The arm joins a crusher's drive shaft to its hand grip, 165 mm from axis to axis.

The shaft is 12 mm across. Its last 11 mm has a flat 3.95 mm from the axis, ending in a shoulder; the arm sits against that shoulder and must drive both ways without rattling. The grip's steel pin has a 10 mm stud, 19 mm long, which passes a 1.6 mm washer and the arm and takes a 5 mm high M10 nut behind.

The pail below is the difficulty. Measured outward to the plane of the shoulder, its rim can come within 8 mm from 36 mm below the shaft axis, and its rings within 1 mm from 61 mm below. Keep at least 5 mm clear.

In a jam the hand pushes with 152 N, 49 mm outboard of the arm's outer face. The arm gets wet and is knocked about. 5,000 needed per year.

A straight arm would leave 1 mm at the pail's rings, so this one steps outward by 22 mm through two 19 degree bends. The first bend is centred 25 mm from the axis, clear of the shaft's hole. At the rim and at the rings the arm then clears by more than 10 mm.

It is mild steel flat bar, 25 x 10 mm, cut, bent, drilled and powder coated with the fits masked. In a jam, bending at the shaft hole is about 44 MPa and torsion in the plain bar about 18 MPa, so strength leaves plenty in hand. The section is set by the shaft joint: 10 mm fills the flat's length but for 1 mm and leaves 2.5 mm of metal on each side of an M5 thread.

The shaft hole is broached to a D, 12.05 mm across with its flat 4 mm from the axis. A tapped M5 hole from the arm's edge meets that flat, and its screw takes up the play. The grip's stud passes a 10.1 mm hole.

The part in CadQuery (millimetres):

```python
"""Crank arm. The shaft's D hole on the z axis, the grip toward -y. Outward is +z; z = 0 is mid-thickness at the shaft, so the shoulder's plane is z = -5. The flat drives; the side screw bears on it and takes up the play."""

from math import cos, radians, sin, sqrt, tan
import cadquery as cq

M5 = 5
SHAFT_D = 12
SHAFT_PLAY = 0.05  # the shaft is bright bar h9, used as drawn, so the arm's hole is cut to it
BORE = SHAFT_D + SHAFT_PLAY
ARM_W = 25
ARM_T = 10
ARM_HEAD = 12.5
ARM_TAIL = 11
CRANK_R = 165
ARM_KNEE, ARM_OFFSET, ARM_ANGLE, ARM_BEND_R, ARM_EDGE_R = 25, 22, 19, 20, 1
CRANK_FLAT = 4
SPINDLE_HOLE = 10.1

knee = ARM_KNEE + ARM_OFFSET / tan(radians(ARM_ANGLE))
bend = ARM_BEND_R * tan(radians(ARM_ANGLE / 2))  # from a corner to where its arc begins
bend_y, bend_z = bend * cos(radians(ARM_ANGLE)), bend * sin(radians(ARM_ANGLE))
path = (
    cq.Workplane("YZ")
    .moveTo(ARM_HEAD, 0)
    .lineTo(-ARM_KNEE + bend, 0)
    .tangentArcPoint((-ARM_KNEE - bend_y, bend_z), relative=False)
    .lineTo(-knee + bend_y, ARM_OFFSET - bend_z)
    .tangentArcPoint((-knee - bend, ARM_OFFSET), relative=False)
    .lineTo(-CRANK_R - ARM_TAIL, ARM_OFFSET)
)
arm = (
    cq.Workplane("XZ", origin=(0, ARM_HEAD, 0))
    .sketch()
    .rect(ARM_W, ARM_T)
    .vertices()
    .fillet(ARM_EDGE_R)
    .finalize()
    .sweep(path)
)

flat_y = sqrt((BORE / 2) ** 2 - CRANK_FLAT**2)
d_hole = (
    cq.Workplane("XY")
    .moveTo(-CRANK_FLAT, -flat_y)
    .threePointArc((BORE / 2, 0), (-CRANK_FLAT, flat_y))
    .close()
    .extrude(ARM_T, both=True)
)
side_screw = cq.Workplane("YZ").circle(M5 / 2).extrude(-ARM_W)  # tapped
spindle_hole = (
    cq.Workplane("XY")
    .center(0, -CRANK_R)
    .circle(SPINDLE_HOLE / 2)
    .extrude(ARM_OFFSET + ARM_T)
)

result = arm.cut(d_hole).cut(side_screw).cut(spindle_hole)
```
